- Rear cover of a walking robot's right shin; knocks only.
- Datum: leg's centre line at the floor; x outward, y backward, z up.
- Front cover meets it at y = 0, with screw posts at (x, z) = (−36, 304), (46, 304), (−26.5, 208) and (42, 405). Its posts scatter by a few tenths.
- Ankle drive inside: axis along x at z = 360, 80 mm across as far as x = −42.5. Its 50 mm cap ends at −51.5, where a cable leaves.
- A 20 mm wide rod, x = 25 to 37, runs from y = 36 at z = 361 down to y = 51 at the ankle, and swings fore and aft. Below z = 195 it steps out to x = 51. The head of its upper screw, 18 mm across, lies at x = 38 to 41 and rises to z = 400 with the toe down.
- Knee axis: y = 0, z = 470. It folds 125 degrees; the thigh takes half the angle that is left.
- With the toe down, the foot's drive rises behind to z = 183.
- 50 a year, indoors.

A sculpted shell with openings on three sides would need a costly mould for 50 a year. I print it in PA12 with a 2.4 mm wall and paint it.

At full fold 55 degrees remain between thigh and calf. The calf's top is therefore cut along a plane 27.5 degrees from the shin, about 1 mm short of the middle.

The drive's cap reaches past a slim calf, so a dome bulges inward to x = −60. That leaves 6 mm for the cable. A 14 mm fillet blends it in.

Below z = 294 the outer rear corner is left open beyond x = 23, because the rod would come through the wall there. The lower edge stops at z = 190, 7 mm above the foot's drive.

Four posts carry 6 mm spigots that enter the front cover. The screws go in from behind through 3.7 mm holes, 0.8 larger than the screw, to take up the scatter.

The top post stands at (42, 407), 2 mm above the place in the brief. With the toe fully down, the head of the rod's upper screw would pass under a post at z = 405 with less than 0.1 mm to spare, so the scatter would let them touch. At z = 407 it has 2 mm. I ask the front cover's designer to move the mating post up 2 mm too, to z = 407; without that, the spigot doesn't enter it.

The part in build123d (millimetres):

```python
"""Right shin rear. Drawn as the left one and then mirrored. x runs from the robot's middle, not from the leg's: the leg's centre line lies at x = 105 in the drawing and at x = -105 in the result, where outward is -x."""

import math
from bisect import bisect
from itertools import accumulate
from build123d import *

KNEE_Z = 470
CALF_DRIVE_Z = 360
ANKLE_Z = 103
WALL, INSET, BOND = 2.4, 1.2, 0.05  # shell wall, inset panel, glue line
DOME_BLEND = 14


def parted(rows, parting=0):
    return [(*row, parting) for row in rows]


FOLD = 0.52  # behind the knee, the calf keeps this share of its distance from it, so that the leg folds
SHIN_ROWS = parted([(z, x0, x1, front, back, (3.9, 3)) for z, x0, x1, front, back in
                    [(173, 79, 133, -30, 36), (182, 74, 140, -33, 43), (224, 71, 149, -38, 52), (269, 65, 155, -45, 58), (314, 57, 158, -51, 62), (360, 55, 158, -53, 62),
                     (395, 56, 157, -51, 56), (409, 60, 154, -48, 50), (419, 64, 151, -45, 46)]])
SHIN_NOTCH = [(70, 430), (70, 395, 24), (142, 395, 24), (142, 430)]
SHIN_INSET_LINE = [(45, 217), (116, 217, 8), (120, 290, 300), (118, 402), (106, 402), (108, 277, 12), (45, 268)]
CALF_DOME = [(84, 45), (62, 45), (52, 37), (47, 22), (45, 0)]  # x, radius: over the ankle pitch drive
ROD_SLOT = 128, 294  # the ankle rod leaves the calf beyond this x, under this z
SHIN_HEEL = 190  # the rear shell ends here, above the ankle roll drive
SHIN_FRONT = -20
SHIN_SCREWS = [(x, z) for x in (95, 113) for z in (198, 210)]
SHIN_JOINS = [(69, 304), (151, 304), (78.5, 208), (147, 407)]  # the last one clears the head of the ankle rod's upper screw as the toe goes down
POST = 8
POST_BORE = 6
POST_FLOOR = 2
UPRIGHT = Plane((0, 0, 0), x_dir=(0, 0, 1), z_dir=(0, 1, 0))  # rows run up z


def section(x, y0, y1, z0, z1, n, mid, side, flat):
    """The outline across X at x: y0 to y1 wide at height mid, z0 to z1 high. n: 2 an ellipse, 3 full, 6 nearly square. flat under 1 flattens the lower half."""
    y, half, edges = (y0 + y1) / 2, (y1 - y0) / 2, []
    for high, power, crop in zip((z1 - mid, z0 - mid), n, (1, flat)):
        turns = [k * math.pi / 400 for k in range(401)]
        rise = [abs(math.sin(t)) ** (2 / power) if 0 < k < 400 else 0 for k, t in enumerate(turns)]
        if crop < 1:
            rise = [r / (r ** 30 + crop ** 30) ** (1 / 30) for r in rise]
        fine = [(x, y + half * math.copysign(abs(math.cos(t)) ** (2 / power), math.cos(t)), mid + high * r) for t, r in zip(turns, rise)]
        run = [0, *accumulate(math.dist(a, b) for a, b in zip(fine, fine[1:]))]
        spots = [(bisect(run, s := run[-1] * k / 12) - 1, s) for k in range(1, 12)]
        points = [Vector(fine[0]), *(Vector(fine[i]) + (Vector(fine[i + 1]) - Vector(fine[i])) * ((s - run[i]) / (run[i + 1] - run[i])) for i, s in spots), Vector(fine[-1])]
        ways = [Vector(0, 0, way * high).normalized() * (run[-1] / 12) for way in (1, -1)]
        edges.append(Edge.make_spline(points, ways, parameters=list(range(13)), scale=False))
    return Wire([edges[side < 0], Edge.make_line((x, y0, mid), (x, y1, mid))] if side else edges)


def even(rows):
    """Rows at even steps, on curves that pass through the given ones and never overshoot them."""
    flat = [(*r[:5], *(r[5] if isinstance(r[5], tuple) else (r[5], r[5])), r[6]) for r in rows]
    steps = [math.hypot(b[0] - a[0], max(abs(v - u) for u, v in zip(a[1:5], b[1:5]))) for a, b in zip(flat, flat[1:])]
    rates = [[(v - u) / h for u, v in zip(a, b)] for a, b, h in zip(flat, flat[1:], steps)]
    slopes = [rates[0], *([2 * p * q / (p + q) if p * q > 0 else 0 for p, q in zip(a, b)] for a, b in zip(rates, rates[1:])), rates[-1]]
    out, count = [], min(max(round(sum(steps) / 16), 12), 30)
    for i in range(count):
        s, k = i * sum(steps) / (count - 1), 0
        while k < len(steps) - 1 and s > steps[k]:
            s, k = s - steps[k], k + 1
        t, h = s / steps[k], steps[k]
        r = [(1 + 2 * t) * (1 - t) ** 2 * a + t * (1 - t) ** 2 * h * p + t * t * (3 - 2 * t) * b + t * t * (t - 1) * h * q for a, b, p, q in zip(flat[k], flat[k + 1], slopes[k], slopes[k + 1])]
        out.append((*r[:5], (r[5], r[6]), r[7]))
    return out


def sunk(rows, depth, closed):
    """The rows of the surface that lies depth under the skin. It stops short of a closed end and runs past an open one."""
    out = []
    for k, row in enumerate(rows):
        a, b = rows[max(k - 1, 0)], rows[min(k + 1, len(rows) - 1)]
        slopes = [(b[i] - a[i]) / (b[0] - a[0]) * (1 if i % 2 else -1) for i in range(1, 5)]
        lean = sum(slopes) / 4
        shift = -depth * lean / math.hypot(1, lean) * (abs(lean) ** 2 / (1 + abs(lean) ** 2)) * (closed[k > len(rows) / 2] or 0 < k < len(rows) - 1)
        out.append([row[0] + shift, *(row[i] + (depth * math.hypot(1, s) + s * shift) * (1 if i % 2 else -1) for i, s in zip(range(1, 5), slopes)), *row[5:]])
    for k, way, shut in ((0, 1, closed[0]), (-1, -1, closed[1])):
        if shut:
            out[k][0] = rows[k][0] + way * max(depth, way * (out[k][0] - rows[k][0]))
        else:
            out[k][0] = rows[k][0] - way * 0.1 * depth
    return out


def body(rows, depth=0.0, side=0, closed=(False, False), flat=1.0, at=UPRIGHT):
    """A smooth solid through the rows, or the one that lies depth under it. side -1 or 1 gives the front or rear half; an inner half reaches past the parting."""
    rows = even(rows)
    if depth:
        rows = [(*r[:6], r[6] - side * 0.2 * depth) for r in sunk(rows, depth, closed)]
    return Solid.make_loft([at * section(*r, side, flat) for r in rows])


CUT, KEEP = Mode.SUBTRACT, Mode.INTERSECT
X, Y, Z = Vector(1, 0, 0), Vector(0, 1, 0), Vector(0, 0, 1)


def outline(plane, corners, discs=(), holes=()):
    """A sketch on plane: a polygon whose corners (u, v) or (u, v, radius) may be rounded, with discs (u, v, d) added and holes taken out."""
    with BuildSketch(plane) as sketch:
        if corners:
            turn = sum(a[0] * b[1] - a[1] * b[0] for a, b in zip(corners, [*corners[1:], corners[0]]))
            Polygon(*[c[:2] for c in corners][::1 if turn > 0 else -1], align=None)
            for u, v, radius in (c for c in corners if len(c) > 2):
                fillet(sketch.vertices().sort_by_distance((u, v, 0))[0], radius)
        for group, mode in ((discs, Mode.ADD), (holes, CUT)):
            for u, v, d in group:
                with Locations((u, v)):
                    Circle(d / 2, mode=mode)
    return sketch.sketch


def slab(axis, start, end, corners=(), discs=(), holes=(), mode=Mode.ADD):
    """Extrudes an outline from start to end along an axis. The outline's (u, v) are (y, z) along x, (x, z) along y and (x, y) along z."""
    plane, way = {"x": (Plane.YZ.offset(start), X), "y": (Plane.XZ.offset(-start), Y), "z": (Plane.XY.offset(start), Z)}[axis]
    extrude(outline(plane, corners, discs, holes), end - start, dir=way, mode=mode)


def rectangle(u0, u1, v0, v1, radius=0):
    return [(u, v, radius) if radius else (u, v) for u, v in ((u0, v0), (u1, v0), (u1, v1), (u0, v1))]


FAR = 260  # past every shell
PILOT, TAPPING, JOIN_SPIGOT = {2.2: 1.7, 2.9: 2.3}, (2.9, 9.5), (6, 1.2)  # pilot holes; the screw that joins two halves; the spigot that lines them up
JOIN_PLAY = 0.3
MID_PLAY = 0.8
WIDE_POST = 10


def discs(spots, d):
    return [(u, v, d) for u, v in spots]


def posts(axis, face, way, spots, d=POST):
    """Leaves screw posts standing in a room, from a frame's face to the wall."""
    slab(axis, face, way * FAR, discs=discs(spots, d), mode=CUT)


def post_holes(axis, face, way, spots, d=3):
    slab(axis, face, way * FAR, discs=discs(spots, d + 0.4), mode=CUT)
    slab(axis, face + way * POST_FLOOR, way * FAR, discs=discs(spots, POST_BORE), mode=CUT)


def join_holes(parting, side, spots, way=1, play=JOIN_PLAY):
    """One shell's posts enter the other's with a spigot, and a tapping screw draws each pair together. way: 1 if the screws go in from behind, -1 from the front."""
    d, high = JOIN_SPIGOT
    if side == way:
        slab("y", parting - way * high, parting, discs=discs(spots, d))
        slab("y", parting - way * high, parting + way * POST_FLOOR, discs=discs(spots, TAPPING[0] + play), mode=CUT)
        slab("y", parting + way * POST_FLOOR, way * FAR, discs=discs(spots, POST_BORE + play - JOIN_PLAY), mode=CUT)
    else:
        slab("y", parting - way * (high + 0.1), parting, discs=discs(spots, d + play), mode=CUT)
        slab("y", parting - way * TAPPING[1], parting, discs=discs(spots, PILOT[TAPPING[0]]), mode=CUT)


def rebate(rows, side, line, end=1, depth=INSET, **form):
    """What a shell gives up for an inset panel."""
    with BuildPart() as recess:
        slab("y", -FAR, end, line)
        add(body(rows, depth + BOND, side, **form), mode=CUT)
    return recess.part


def dome(line, z, depth, side):
    """Half of a bulge about an axis along x, or of the room that lies depth inside it."""
    way = math.copysign(1, line[-1][0] - line[0][0])
    points = [(x - way * depth * (k > 1) * (1 - (r / line[0][1]) ** 3), max(r - depth * (r / line[0][1]), 0)) for k, (x, r) in enumerate(line)]
    with BuildPart() as bulge:
        with BuildSketch(Plane.XZ.shift_origin((0, 0, z))):
            with BuildLine():
                Polyline(points[-1], (points[0][0], 0), points[0], points[1])
                Spline(*points[1:], tangents=((way, 0), (0, -1)), tangent_scalars=(1, 1))
            make_face()
        revolve(axis=Axis((0, 0, z), X))
        slab("x", -FAR, FAR, rectangle(-side * 0.2 * depth, side * FAR, z - FAR, z + FAR), mode=KEEP)
    return bulge.part


def bulging(rows, line, z, side):
    """Half of a limb's skin, with its dome blended in."""
    skin, bulge = body(rows, 0, side), dome(line, z, 0, side)
    with BuildPart() as half:
        add([skin, bulge])
        fillet([edge for edge in new_edges(skin, bulge, combined=half.part) if abs(edge.center().Y) > 1], DOME_BLEND)
    return half.part


def fold(depth=0.0):
    """Clears the top of the calf, which would meet the thigh."""
    back = -1.2 - depth * math.hypot(1, FOLD)
    slab("x", 0, FAR, [(back, KNEE_Z), (back + FOLD * 150, KNEE_Z - 150), (FAR, KNEE_Z)], mode=CUT)


def shin_shell(side):
    with BuildPart() as shell:
        add(bulging(SHIN_ROWS, CALF_DOME, CALF_DRIVE_Z, side))
        with BuildPart(mode=CUT):
            add(body(SHIN_ROWS, WALL, side))
            add(dome(CALF_DOME, CALF_DRIVE_Z, WALL, side))
            posts("y", -side, side, SHIN_JOINS, WIDE_POST)
            if side > 0:
                fold(WALL)
            else:
                posts("y", SHIN_FRONT, -1, SHIN_SCREWS)
        if side > 0:
            fold()
            slab("x", ROD_SLOT[0], FAR, rectangle(-10, FAR, 0, ROD_SLOT[1]), mode=CUT)
            slab("x", 0, FAR, [(-1, ANKLE_Z), (-1, SHIN_HEEL - 10), (14, SHIN_HEEL, 10), (FAR, SHIN_HEEL), (FAR, ANKLE_Z)], mode=CUT)
        else:
            slab("y", -FAR, 1, SHIN_NOTCH, mode=CUT)
            add(rebate(SHIN_ROWS, -1, SHIN_INSET_LINE), mode=CUT)
            post_holes("y", SHIN_FRONT, -1, SHIN_SCREWS)
        join_holes(0, side, SHIN_JOINS, play=MID_PLAY)
    return shell.part


def make_left_shin_rear():
    return shin_shell(1)


result = mirror(make_left_shin_rear(), Plane.YZ)
```
